Background: a 200 kg machine stands on four levelling feet with M16 studs. This part ties each stud to the bottom frame, which is 38.1 mm square steel tube.

Requirements:
- One design for both positions. At the front it sits in the inner corner between two tubes, with the stud axis 20 to 30 mm from each tube face. At the rear it hangs under a tube, with the stud on the tube's centreline; a 19 mm hole in the tube's lower wall gives the stud room above the part.
- A 24 mm locknut tightens against its underside.
- On an uneven floor two feet may carry everything, so 1,000 N each.
- The stud must turn for levelling and then stay put.
- The yearly need is 240.

One square block serves both places. At 50.8 mm it puts the stud 25.4 mm from both tubes in the front corner. Under the 38.1 mm rear tube it stands out 6.35 mm on each side, which leaves a ledge for the weld.

S235 flat bar, 15.875 mm thick, welds well to the frame and needs only a saw cut. The M16 thread runs right through, so about one diameter of thread is engaged and the stud can pass upward as the foot is adjusted. A load of 1,000 N is small for that thread. The thickness mainly keeps the stud upright and gives the locknut a stiff face.

The model, in FreeCAD:

```python
"""Foot plate."""

import FreeCAD as App
import Part
from FreeCAD import Vector

FOOT_PLATE = 50.8
FOOT_PLATE_T = 15.875


def make_foot_plate():
    plate = Part.makeBox(
        FOOT_PLATE, FOOT_PLATE, FOOT_PLATE_T,
        Vector(-FOOT_PLATE / 2, -FOOT_PLATE / 2, -FOOT_PLATE_T / 2),
    )
    m = 16
    hole = Part.makeCylinder(m / 2, FOOT_PLATE_T + 2, Vector(0, 0, -FOOT_PLATE_T / 2 - 1))
    return plate.cut(hole)


result = make_foot_plate()
Part.show(result)
```
